Each face of the piston in a 40 mm bore air cylinder needs a soft stop against the end cap: the rear one sets the retracted position, with the cap 5 mm from the piston's face, and the front one, a reserve, stays 1 mm clear at full stroke. A 23.5 mm hub rises 3 mm from each face, with a groove 1.5 mm wide and 22 mm across at its foot, while the cap's flat ring, 24.3 to 38.9 mm in diameter, is broken 15 mm from the axis by a 2 mm air duct and a 54° pocket 2.4 mm wide; the piston may turn. The stop carries 1,056 N at 10 bar, with a 0.33 J blow, and 1,583 N at proof, lets air reach the whole piston face, and works dry from -20 to 70 °C; we need 40,000 a year.

The stop has to give under a blow, yet hold the piston's position under steady thrust. I mould it in TPU, which also stretches enough for a 22 mm lip to snap over the 23.5 mm hub.

At 5 mm thick it stands 2 mm proud of the hub. Its land, 31 to 37.8 mm across, bears on about 304 mm² clear of the cap's openings. At 10 bar that is 1,056 / 304 = 3.5 MPa, and with a modulus of 25 MPa it gives 3.5 × 5 / 25 = 0.7 mm. The full blow on top brings this to about 1.7 mm, to be tested.

Inside the land the face is sunk 1.2 mm all round, so most of the duct stays open however the piston turns. Four slots, 4 mm wide, carry air out through the land; an unbroken ring could seal off the piston's rim.

The outside leans 1° and every recess opens towards the cap, so the mould needs no slides.

The model, in FreeCAD:

```python
"""Inner bumper. Its lip snaps over the piston's hub. Its land covers only the edge of the cap's air duct, and the vents let air past.

z = 0 is the piston's face; the hub and the cap lie towards -z.
"""

from math import radians, tan
import FreeCAD as App
import Part
from FreeCAD import Vector

BORE = 40
DRAFT = 1
PISTON_L = 32
PISTON_HUB = 23.5
PISTON_HUB_L = 3
PISTON_FACE = PISTON_L / 2 - PISTON_HUB_L
BUMPER_GROOVE = (22, PISTON_FACE, 1.5)
BUMPER_D, BUMPER_T, BUMPER_LAND, VENT_W, VENT_DEPTH = 38, 5, 31, 4, 1.2


def taper(length, angle=DRAFT):
    """What a draft takes off a diameter."""
    return 2 * length * tan(radians(angle))


lip_d, _, lip_t = BUMPER_GROOVE
bottom = Vector(0, 0, -BUMPER_T)

bumper = Part.makeCone((BUMPER_D - taper(BUMPER_T)) / 2, BUMPER_D / 2, BUMPER_T, bottom)
lip = Part.makeCylinder(lip_d / 2, lip_t, Vector(0, 0, -lip_t))
hub = Part.makeCone((PISTON_HUB + taper(BUMPER_T)) / 2, PISTON_HUB / 2, BUMPER_T - lip_t, bottom)
bumper = bumper.cut(hub).cut(lip)

land = Part.makeCylinder(BUMPER_LAND / 2, VENT_DEPTH, bottom)
vents = [
    Part.makeBox(BORE, VENT_W, VENT_DEPTH, Vector(-BORE / 2, -VENT_W / 2, -BUMPER_T)),
    Part.makeBox(VENT_W, BORE, VENT_DEPTH, Vector(-VENT_W / 2, -BORE / 2, -BUMPER_T)),
]
bumper = bumper.cut(land.multiFuse(vents).removeSplitter())

result = bumper.removeSplitter()
Part.show(result)
```
